Inside a robot's wrist, two ball bearings of 24 mm outside diameter lie side by side, flush with the floor of a pocket, with centres 31.5 mm to each side of an M5 thread in that floor. This piece keeps both outer rings from coming out, against a gear thrust of up to 160 N on each. A coupling turns on each bearing's centre; it is 16 mm across up to 4 mm above the floor and 20 mm beyond that, and nothing may touch it or the bearing's inner ring. The space is greased and closed, and 1,200 pieces are needed a year.

One round washer between the bearings can hold both, and a disc needs no lining up when it is screwed down.

Its radius follows from the gap. The bearings' outer edges come to 19.5 mm from the screw, and the couplings begin at 23.5 mm. At 21.5 mm the disc laps each outer ring by 2 mm and stays 2 mm clear of each coupling.

It is 2 mm thick, well under the 4 mm where the couplings widen. With 160 N at a 20 mm lever, bending through the screw hole is 3,200 / (37.5 × 2² / 6) = 128 MPa, which S235 sheet bears.

Laser cutting gives outline and 5.5 mm hole in one go, and tumbling takes off the burrs that could otherwise get into the bearings. In grease it needs no coating.

CAD program (CadQuery, mm):

```python
"""Bearing keeper."""

import cadquery as cq

CLEAR = {3: 3.4, 4: 4.5, 5: 5.5, 6: 6.6, 8: 9, 10: 11, 12: 13}

BOTTOM_T = 2

thickness = BOTTOM_T

result = (
    cq.Workplane("XY")
    .circle(21.5)
    .circle(CLEAR[5] / 2)
    .extrude(thickness)
)
```
